At each end of a 60 mm wide belt module, a housing carries two belt wheels; 600 a year, driven from either side. With x outward from the beam's end, y from its middle and z from its underside, the wheels' axis is at x 37.5, z 44.5; they are 48 mm across, fill y ±16.5, and enter sideways. Drive unit and bearing cap centre on 50 mm, with M4 screws 24.5 mm along and 17 mm up or down from the axis; the drive's 4 mm pin sits 24 mm below and 22 mm right, seen from outside. Two 10 mm belts at y ±9.5 enter at z 64.2 to 67.9 and 21.1 to 24.9, and pull toward the beam with up to 744 N each. The beam offers M6 threads at y ±12, z 14.5 and 45, and 4 mm dowels at y ±23.5, z 30. A cover closes the outer end, with M4 screws at y ±21, z 6.5 and 69. Two polyurethane buffers, 6 mm across and 7 mm long with M3 studs, sit at y ±24.5, z 75.2 and stand out 3 mm toward the beam, to stop the carriage.

Both walls get the same 50 mm bore and M4 pattern, so one part serves both ends. The bore also passes the 48 mm wheels. I mill it from 6061-T6; a casting would need the same bores machined, and 600 a year is few for a die.

A 36 mm wide pocket, open at the outer end, leaves 12 mm side walls and a 7 mm front wall. The belts enter through two windows 33 mm wide, 2 mm clear of their outer edges. The pocket also lets a key reach the M6 screws before the wheels go in.

The upper two screws sit in front of the wheels. I sink their heads 2 mm into the wall, so they end at x 11 and the wheels start at 13.5. One dowel hole is round and the other is a short slot, so the second dowel only stops rotation.

The model, in CadQuery:

```python
"""Pulley housing. Either side takes the bracket or the cap, so that one housing serves both ends. X runs outward from the beam."""

import cadquery as cq

BOTH = (-1, 1)
LEAD_IN = 0.5
SLIP = 0.02
CLEARANCE = {3: 3.4, 4: 4.5, 5: 5.5, 6: 6.6}
BEAM_L = 550
BEAM_W = 60
PORT_Y = 12
PORT_Z = (14.5, 45)
DOWEL_D = 4
DOWEL_Y = 23.5
DOWEL_Z = 30
DOWEL_DEPTH = 7
DOWEL_SLOT = 0.6
AXIS_X, AXIS_Z = 312.5, 44.5
HOUSING_L, HOUSING_H, HOUSING_EDGE, HOUSING_R = 69, 78, 1.5, 3
HOUSING_AXIS = AXIS_X - BEAM_L / 2
POCKET_W, POCKET_Z, POCKET_R, FRONT_WALL = 36, (6.5, 74), 9, 7
HEAD_SEAT, HEAD_BORE = 5, 11  # the upper housing screws are sunk, 2.5 clear of the pulley flanges
DRIVE_BORE = 50  # through both walls: it passes the wheels on their shaft, and centres gearhead and cap
WINDOW_W, WINDOW_R, WINDOW_DEPTH, UPPER_WINDOW = 33, 3, FRONT_WALL + 0.5, (62, 74)
LOWER_WINDOW = (20, 28)
COVER_HOLES = [(y, z) for y in (-21, 21) for z in (6.5, 69)]
SIDE_HOLES = [(x, y) for x in (-24.5, 24.5) for y in (-17, 17)]  # for bracket or bearing cap
SIDE_DOWEL, SIDE_DOWEL_OUT, SIDE_DOWEL_HOLE = (22, -24), 3, 4.1  # clocks the bracket
BUFFER_SEAT = (7.4, 4)
BUFFER_STUD = 5
HOUSING_BUFFERS = [(y, 75.2) for y in (-24.5, 24.5)]


def span(ends):
    """Middle and length of a range."""
    return (ends[0] + ends[1]) / 2, ends[1] - ends[0]


def rounded_block(x, depth, width, heights, radius):
    middle, height = span(heights)
    return (
        cq.Workplane("YZ", origin=(x, 0, middle))
        .rect(width, height)
        .extrude(depth)
        .edges("|X")
        .fillet(radius)
    )


section = (
    cq.Workplane("YZ", origin=(0, 0, HOUSING_H / 2))
    .rect(BEAM_W, HOUSING_H)
    .extrude(HOUSING_L)
    .edges("|X")
    .chamfer(HOUSING_EDGE)
)
side_view = (
    cq.Workplane("XY")
    .box(2 * HOUSING_L, 2 * BEAM_W, HOUSING_H, centered=(False, True, False))
    .edges("|Y and <X and >Z")
    .fillet(HOUSING_R)
)
top_view = (
    cq.Workplane("XY")
    .box(2 * HOUSING_L, BEAM_W, HOUSING_H, centered=(False, True, False))
    .edges("|Z and <X")
    .chamfer(HOUSING_EDGE)
)
housing = section.intersect(side_view).intersect(top_view)

housing = housing.cut(rounded_block(FRONT_WALL, HOUSING_L - FRONT_WALL, POCKET_W, POCKET_Z, POCKET_R))
for window in (UPPER_WINDOW, LOWER_WINDOW):
    housing = housing.cut(rounded_block(0, WINDOW_DEPTH, WINDOW_W, window, WINDOW_R))

front = cq.Workplane(cq.Plane((0, 0, 0), (0, -1, 0), (-1, 0, 0)))
housing = (
    housing.copyWorkplane(front)
    .pushPoints([(side * PORT_Y, z) for side in BOTH for z in PORT_Z])
    .hole(CLEARANCE[6], FRONT_WALL)
    .pushPoints([(side * DOWEL_Y, DOWEL_Z) for side in BOTH])
    .cskHole(DOWEL_D + SLIP, DOWEL_D + 0.6, 90, DOWEL_DEPTH - 1)
    .pushPoints(HOUSING_BUFFERS)
    .cboreHole(3, BUFFER_SEAT[0], BUFFER_SEAT[1], BUFFER_SEAT[1] + BUFFER_STUD + 1)
)
housing = housing.cut(
    cq.Workplane("YZ", origin=(HEAD_SEAT, 0, 0))
    .pushPoints([(side * PORT_Y, PORT_Z[1]) for side in BOTH])
    .circle(HEAD_BORE / 2)
    .extrude(FRONT_WALL - HEAD_SEAT)
)
# One dowel locates, the other lies in a slot and only clocks
housing = housing.cut(
    cq.Workplane("YZ")
    .pushPoints([(DOWEL_Y, DOWEL_Z)])
    .slot2D(DOWEL_SLOT + DOWEL_D + SLIP, DOWEL_D + SLIP)
    .extrude(DOWEL_DEPTH - 1)
)

back = cq.Workplane("YZ", origin=(HOUSING_L, 0, 0))
housing = housing.copyWorkplane(back).pushPoints(COVER_HOLES).hole(4, 10)

for side in BOTH:
    wall = cq.Workplane(cq.Plane((HOUSING_AXIS, side * BEAM_W / 2, AXIS_Z), (1, 0, 0), (0, side, 0)))
    housing = (
        housing.copyWorkplane(wall)
        .pushPoints([(0, 0)])
        .cskHole(DRIVE_BORE, DRIVE_BORE + 2 * LEAD_IN, 90, BEAM_W / 2)
        .pushPoints(SIDE_HOLES)
        .hole(4, BEAM_W / 2)
        .pushPoints([(-side * SIDE_DOWEL[0], -side * SIDE_DOWEL[1])])
        .cskHole(SIDE_DOWEL_HOLE, DOWEL_D + 0.6, 90, SIDE_DOWEL_OUT + 1)
    )

result = housing
```
